- The job: swing an upright turret 90° out and back for each turn of a horizontal shaft, at 30 to 60 turns a minute.
- Datum: the cam's axis, where the turret's axis crosses it square, 110 mm away.
- Turret: 64 mm head with four 16 mm rollers, 45° apart, reaching from 31.5 to 41.5 mm off its axis. At the first stop the leading two stand 22.5° either side of the line to the cam.
- Timing from mid-stop: out at 45–135°, counterclockwise from above; back at 225–315°; modified sine.
- Shaft: 35 mm, with a 10 mm key standing out 3 mm. At mid-stop the key is 45° below the line to the turret, seen from the input end.
- Sideways: a second cam at 18 mm toward the input; a locknut opposite, at most 21 mm off.
- Turret load: 20 N m. No play at stops; the shaft can be set toward the turret.
- Room: 162 mm diameter, oil bath.
- 300 yearly.

Play-free stops call for a rib that two rollers straddle. The rib narrows toward the turret, so setting the shaft that way wedges it between them. The tracks are cut 16.01 mm wide, and that adjustment removes the 0.01 mm.

Each roller's middle runs 36.5 mm from the turret's axis and takes 20/0.0365 = 548 N. At mid-swing the pressure angle is 40°, so the flank carries 548/cos 40° = 715 N. Over 8.5 mm of contact, with the flank taken as flat, that gives 0.418 × √(84 × 210,000/8) = 620 MPa. The flanks must be hard, hence nitriding steel.

The blank is turned, broached and stress relieved before its tracks are milled on five axes. It is then nitrided, its bore ground and its flanks polished.

The outside is 158 mm, with a throat of 33 mm radius that clears the turret's head by 1 mm. The track floors' R3 corners suit a ball cutter. The mirrored half drives the turret back.

CAD program (build123d, mm):

```python
"""Swing cam. The half that swings the turret out is cut track by track; the half that brings it back is its mirror image."""

import math
from build123d import *

IN_X = 170
OUT_X = 60
CENTRES = IN_X - OUT_X
KEY_ANGLE = 225
CAM_SEAT_D = 35
CAM_KEY = (10, 8, 45)
HUB_KEY_DEPTH = 3.3
SWING = 90
TURN = (45, 135)
ROLLER_D = 16
ROLLER_W = 10
ROLLER_GAP = 0.5
RIB_PLAY = 0.01
FLOOR_R = 3
FLANK_RADII, MESH_ANGLE = [31, 35, 37.5, 40, 45], 62  # from the turret's axis: mouth to floor of a track; where a follower is clear of the cam
SWING_CAM_D, SWING_CAM_W, THROAT_R = 158, 36, 33
SEAT_R = 31
ROLLER_PITCH = 45
ROLLER_ANGLES = [180 + k * ROLLER_PITCH for k in range(4)]
TURRET_AT = ROLLER_PITCH / 2 - ROLLER_ANGLES[-1]  # the last two followers straddle the rib in the pick dwell


def polar(r, angle):
    return r * math.cos(math.radians(angle)), r * math.sin(math.radians(angle))


def modified_sine(angle, start, end):
    """Share of a move done at this input angle."""
    t = min(max((abs((angle + 180) % 360 - 180) - start) / (end - start), 0), 1)
    if 1 / 8 < t < 7 / 8:
        return (2 + math.pi * t - 2.25 * math.sin(math.pi * (1 + 4 * t) / 3)) / (4 + math.pi)
    return (4 * round(t) + math.pi * t - math.sin(4 * math.pi * t) / 4) / (4 + math.pi)


def swing_at(angle):
    return SWING * modified_sine(angle, *TURN)


def on_cam(point, angle):
    """Where a point beside the cam lies on it, once the input has turned so far; the keyway is on +x."""
    return Vector(point).rotate(Axis.Z, -angle - KEY_ANGLE)


def swing_section(roller, angle):
    """Section of one follower's track in the swing cam, square to its path."""
    def centre(r, a=angle):
        x, y = polar(r, TURRET_AT + roller + swing_at(a))
        return on_cam((x - CENTRES, 0, -y), a)

    def normal(r):
        return (centre(r + 1) - centre(r)).cross(centre(r, angle + 0.01) - centre(r, angle - 0.01)).normalized()
    across, half = normal(SEAT_R + ROLLER_GAP + ROLLER_W / 2), (ROLLER_D + RIB_PLAY) / 2
    track = Face(Wire.make_polygon([centre(r) + across * side * half / across.dot(normal(r)) for side in (1, -1) for r in FLANK_RADII[::side]]))
    return track.fillet_2d(FLOOR_R, track.vertices().sort_by_distance(centre(CENTRES))[:2])


def keyed_bore():
    with BuildSketch() as bore:
        Circle(CAM_SEAT_D / 2)
        Rectangle(CAM_SEAT_D / 2 + HUB_KEY_DEPTH, CAM_KEY[0], align=(Align.MIN, Align.CENTER))
    return bore.sketch


dwells = Plane.XZ.rotated((0, 0, -KEY_ANGLE))
with BuildPart() as cam:
    Cylinder(SWING_CAM_D / 2, SWING_CAM_W)
    Torus(CENTRES, THROAT_R, mode=Mode.SUBTRACT)
    split(bisect_by=dwells, keep=Keep.BOTTOM)
    for roller in ROLLER_ANGLES:
        angles = [2.5 * k for k in range(-2, 75) if abs(TURRET_AT + roller + swing_at(2.5 * k)) < MESH_ANGLE]
        loft([swing_section(roller, a) for a in angles], mode=Mode.SUBTRACT)
    mirror(about=dwells)
    extrude(keyed_bore(), SWING_CAM_W, both=True, mode=Mode.SUBTRACT)

result = cam.part
```
